A tablet press's feeder paddle is driven by three spur gears in line, 30 mm apart, 33 mm over the tips and 6 mm thick, and this case carries them and keeps their grease away from the food powder. Along the gear line from the paddle's axis, a 94 mm bowl is open below, so the feeder's flat seat starts only at 47 mm, with M4 threads at 80 mm, 14 mm to either side; the paddle's bush is 14 mm outside, the idler turns on a 6 × 12 mm pin at 30 mm, the pinion's bush at 60 mm is 16 mm outside, both bushes are 7 mm long, and raised punches pass 17 mm above the seat. A flat lid with a gasket closes the top, the paddle takes up to 3 N m at 120 rpm, the case is washed, and 80 are needed a year.

The paddle hangs over an open bowl, so the case is a stiff arm held at one end. It runs on to 86 mm from the paddle's axis, which gives it 39 mm of seat, with two through holes for its screws at 80 mm.

It is milled from 316L flat bar, because it meets powder and washing water. The three gear axes are reamed in one set-up, which keeps the gears at their 30 mm spacing.

Three overlapping 35 mm pockets leave 1 mm round the gear tips. They are 6.5 mm deep over a 7 mm floor, which holds both bushes over their full length. The two neighbours push the idler with 2 × 3,000 / 15 = 400 N. With its pin 6 mm deep in the floor, the edge pressure is 400 / 36 + 6 × 2,440 / 216 = 79 MPa, well within the steel's yield.

The case is 13.5 mm high, so the lid still fits below the punches. The lid's four M4 threads sit beside the necks between the pockets, where the wall is thickest.

The part in build123d (millimetres):

```python
"""Gear case. A closed arm that holds the paddle over its bowl, and keeps the gears and their food-grade grease apart from the powder.
x runs along the gear line from the paddle's axis; z is counted from the feeder's underside, 11.5 below the seat."""

from build123d import *

ADD = Mode.ADD
CUT = Mode.SUBTRACT
HERE = [Location()]
FIT = 0.02
FEEDER_H = 25
CASE_Z = 11.5
GEAR_Z = 18.5
FEED_MODULE = 1.5
FEED_TEETH = 20
GEAR_PITCH = FEED_MODULE * FEED_TEETH  # from paddle gear to idler, and from there to the pinion
GEAR_AXES = [(k * GEAR_PITCH, 0) for k in range(3)]
GEAR_ROOM = 35
CASE_HALF = 23
CASE_END = 86
IDLER_PIN = (6, 12)
GEAR_LID_SCREWS, CASE_SCREWS = [(k * GEAR_PITCH, y) for k in (0.5, 1.5) for y in (-18, 18)], [(CASE_END - 6, y) for y in (-14, 14)]
PADDLE_BUSH = (12, 14, GEAR_Z - CASE_Z)
PINION_BUSH = (14, 16, GEAR_Z - CASE_Z)


def outline(plane, points):
    """A closed sketch through points (u, v), or (u, v, radius) where the corner is rounded."""
    with BuildSketch(plane) as sketch:
        with BuildLine():
            Polyline(*[p[:2] for p in points], close=True)
        make_face()
        for u, v, r in (p for p in points if len(p) == 3):
            fillet(sketch.vertices().sort_by_distance((u, v, 0))[0], r)
    return sketch.sketch


def prism(points, start, end, mode=ADD, plane=Plane.XY):
    extrude(outline(plane.offset(start), points), end - start, dir=plane.z_dir, mode=mode)


def boss(d, z0, z1, at=HERE, mode=ADD):
    """A cylinder from z0 to z1 at each point or place."""
    with Locations(*at), Locations((0, 0, (z0 + z1) / 2)):
        Cylinder(d / 2, abs(z1 - z0), mode=mode)


def bore(d, z0, z1, at=HERE):
    boss(d, z0, z1, at, CUT)


def case_plan(grow=0):
    """The gear case's outline, round at the paddle's end."""
    half, end = CASE_HALF + grow, CASE_END + grow
    return [(-half, -half, half - 0.01), (end, -half, 9 + grow), (end, half, 9 + grow), (-half, half, half - 0.01)]


with BuildPart() as p:
    prism(case_plan(), CASE_Z, FEEDER_H)
    bore(GEAR_ROOM, GEAR_Z, FEEDER_H, GEAR_AXES)
    bore(PADDLE_BUSH[1], CASE_Z, GEAR_Z, GEAR_AXES[:1])
    bore(IDLER_PIN[0] - FIT, CASE_Z, GEAR_Z, GEAR_AXES[1:2])
    bore(PINION_BUSH[1], CASE_Z, GEAR_Z, GEAR_AXES[2:])
    bore(4, FEEDER_H - 10, FEEDER_H, GEAR_LID_SCREWS)
    bore(4.5, CASE_Z, FEEDER_H, CASE_SCREWS)

result = p.part
```
